- A 6 mm hex key in a folding tool. It also carries an 8 mm adapter when that is not in use.
- Datum: pivot centre, on a 6.8 mm sleeve that the key must not leave. Washers press on both sides.
- Tip: ISO 2936, flats no larger than 6.00 mm finished, at least 36 mm from the pivot and within 50 mm.
- Adapter: barrel 9.8 mm across, 20.5 mm long overall, with a hexagonal socket 6.15 mm across flats and 9 mm deep. A ring of 0.6 mm spring wire sits 1.5 mm inside its mouth.
- The adapter must store parallel to the key, close to it, and not shake off. For work it is pushed onto the key's tip.
- Load: 12 N m at the tip.
- Rain, mud, salt. 200,000 a year.

The adapter needs a second hexagon to sit on, and the key's own wire can supply it. The key becomes a hairpin: a working leg reaching 43 mm, a bend round the sleeve with a 7 mm bore, and a short leg ending 20 mm from the pivot.

A plain U would put the legs 13.9 mm apart. A 30 degree crank brings them to 10.4 mm, which leaves about 2 mm between the barrel and the working leg. The gap between the legs is 3.5 mm, so the sleeve cannot escape.

Both ends are chamfered at 45 degrees to a 5.4 mm face, to spread the spring ring. The short leg has a notch 7.9 mm from its end with a 14 degree ramp, on which the ring pulls the adapter home. It cuts five corners only; the sixth faces the other leg.

Hexagonal 42CrMo4 wire, 5.97 mm across flats to leave room for plating, is bent soft, milled, hardened and nickel-chrome plated.

CAD program (CadQuery, mm):

```python
"""Hex key 6."""

from math import cos, radians, sin, tan
import cadquery as cq

PLATING = 0.03
EYE_D = 7  # bore of the bend round the sleeve
SHORT_REACH = 43
BIG_AF, BIG_END, CRANK, CRANK_L = 6, 5.4, 30, 3.3
ADAPTER_AT = 11
BORE_L = 9
NOTCH_AT, NOTCH_D, NOTCH_RAMP, NOTCH_ARC = 7.9, 6.1, 14, 290  # in five corners of the short leg: on its ramp the ring draws the adapter home


def corners(af):
    return af / cos(radians(30))


def key_depth(af):
    """Across the corners of a key before it is plated."""
    return corners(af - PLATING)


def curl_r(depth):
    """Centre-line radius of the eye in wire of that depth."""
    return (EYE_D + depth) / 2


BIG_R = curl_r(key_depth(BIG_AF))
LEG_L = ADAPTER_AT + BORE_L - 2 * BIG_R * sin(radians(CRANK)) - CRANK_L * cos(radians(CRANK))


def tip_cone(tip, end_d, angle):
    """What is turned off a tip to leave an end face of end_d and a cone of that half angle."""
    return (
        cq.Workplane("XY", origin=tip)
        .polyline([(0, end_d / 2), (-2 / tan(radians(angle)), end_d / 2 + 2), (0, end_d / 2 + 2)])
        .close()
        .revolve(360, (0, 0, 0), (1, 0, 0))
    )


tip = (SHORT_REACH, -BIG_R, 0)
stub = (ADAPTER_AT + BORE_L, 2 * BIG_R * cos(radians(CRANK)) - BIG_R - CRANK_L * sin(radians(CRANK)), 0)

notch = (
    cq.Workplane("XY")
    .polyline([
        (-NOTCH_AT, NOTCH_D / 2),
        (-NOTCH_AT, NOTCH_D / 2 + 1),
        (-NOTCH_AT + 1 / tan(radians(NOTCH_RAMP)), NOTCH_D / 2 + 1),
    ])
    .close()
    .revolve(NOTCH_ARC, (0, 0, 0), (1, 0, 0))
    .rotate((0, 0, 0), (1, 0, 0), -NOTCH_ARC / 2)
    .translate(stub)
)

# shank, curl, crank, back and leg
path = (
    cq.Workplane("XY")
    .moveTo(SHORT_REACH, -BIG_R)
    .lineTo(0, -BIG_R)
    .threePointArc(
        (-BIG_R * cos(radians(CRANK / 2)), BIG_R * sin(radians(CRANK / 2))),
        (BIG_R * sin(radians(CRANK)), BIG_R * cos(radians(CRANK))),
    )
    .polarLine(CRANK_L, -CRANK)
    .tangentArcPoint((BIG_R * sin(radians(CRANK)), BIG_R * cos(radians(CRANK)) - BIG_R), relative=True)
    .hLine(LEG_L)
)

key = (
    cq.Workplane("YZ", origin=tip)
    .polygon(6, key_depth(BIG_AF))
    .sweep(path, transition="transformed")
    .cut(tip_cone(tip, BIG_END, 45))
    .cut(tip_cone(stub, BIG_END, 45))
    .cut(notch)
)

result = key
```
